This is the top layer of the floor in an electric glass furnace at 700 C. Glass that breaks inside lands on it, beside and beyond the heater covers, and is scraped out with a rake.

The steel casing measures 4,290 x 1,776 inside. Floor insulation may take 250 in all; softer insulation fills whatever this layer leaves below. The furnace walls stand on its edges. Four rows of heater supports, each 50 x 1,616, stand on it too. With heaters, covers and a broken sheet they bring about 500 kg.

These pass through it (along, across from the middle, seen from below):

- heater lead tubes, 22 diameter: ±1,896; 0, ±165, ±330, ±495, ±660
- thermocouples, 8 diameter: 0; ±610 and -50
- air riser, 21.3 diameter: -1,965; +45

One furnace a line, 20 a year.

Fibre board would insulate better, but a rake would tear it. Insulating firebrick stands both the scraping and the 700 C, so it forms the surface and leaves the rest of the insulating to the soft layer below.

One course is enough for wear. Bricks laid flat are 64 thick, a common size that needs no sawing to height. That leaves 186 of the 250 for the better insulator.

Strength isn't in question: 500 x 9.81 = 4,900 N on four strips of 50 x 1,616 is 0.015 N/mm2. What the course does is to spread this load over the soft layer.

The bricks are drawn as one slab of 4,286 x 1,772, which leaves 2 all round for ceramic fibre paper along the casing. They are bedded in cement on the soft layer, but must not be cemented to each other: every joint gets the same paper, 2 thick. Only its edge shows between the bricks, where the rake rides over it. They are then levelled, because walls and heater supports stand on them, and drilled in place. The lead tubes and the riser get holes of 24 and the thermocouples 10, so all pass freely. At 20 furnaces a year, standard bricks avoid any mould.

The paper gives the course room to grow. Insulating firebrick grows by about 5.5 millionths per kelvin, so at 700 C a solid slab that filled the casing would be 4,290 x 680 x 0.0000055 = 16 longer than when cold, and 7 wider, while the casing stays cool. It would crush its edges or push the casing out, and shift the holes near its ends by 7, where the lead tubes have 1 of play. Between joints of paper each brick of 230 grows by only 0.9 about its own middle, which the paper takes up, and its holes shift by less than 0.5. A close hole of 21.5 would leave the riser only 0.1 of play; 24 leaves it 1.35.

CAD program (CadQuery, mm):

```python
"""Hearth course, drawn upside down: its underside lies on z = 0, and the face that is raked at z = -64. Insulating firebricks, which bear scraping out cullet. Their joints, which are filled with ceramic fibre paper, aren't drawn"""

import math
import cadquery as cq

SHELL_HALF = 2150
SHELL_Y = 893
CASING_T = 5
SHELL_END_T = 5
LINING_HALF, LINING_Y = SHELL_HALF - SHELL_END_T, SHELL_Y - CASING_T
BRICK = 64
PAPER_T = 2  # ceramic fibre paper in every joint and along the casing, which gives the bricks room to grow
HEATER_PITCH = 165
COIL_WIRE = 4
LEAD_OUT_D = 8
LEAD_BUSH_D = 22
COIL_TURNS, COIL_LEAD = 253, 15
COIL_HALF = math.ceil((COIL_TURNS * COIL_LEAD + COIL_WIRE) / 2)
HEATERS_Y = [k * HEATER_PITCH for k in range(-4, 5)]
LEAD_OUTS_X = (LEAD_OUT_D / 2 - COIL_HALF, COIL_HALF - LEAD_OUT_D / 2)
HEADER_X = 1965
RISER_AT = (-HEADER_X, 45)
RISER_D, RISER_PLAY = 21.3, 2.7  # the bricks move a little when hot
PROBES_Y = (-610, -50, 610)

piece = cq.Workplane("XY").rect(2 * (LINING_HALF - PAPER_T), 2 * (LINING_Y - PAPER_T)).extrude(-BRICK)

# For the heaters' lead-out rods, thermocouples and the convection riser, through the floor
piece = (
    piece
    .pushPoints([(x, y) for x in LEAD_OUTS_X for y in HEATERS_Y])
    .hole(LEAD_BUSH_D + 2)
    .pushPoints([(0, y) for y in PROBES_Y])
    .hole(10)
    .pushPoints([RISER_AT])
    .hole(RISER_D + RISER_PLAY)
)

result = piece
```
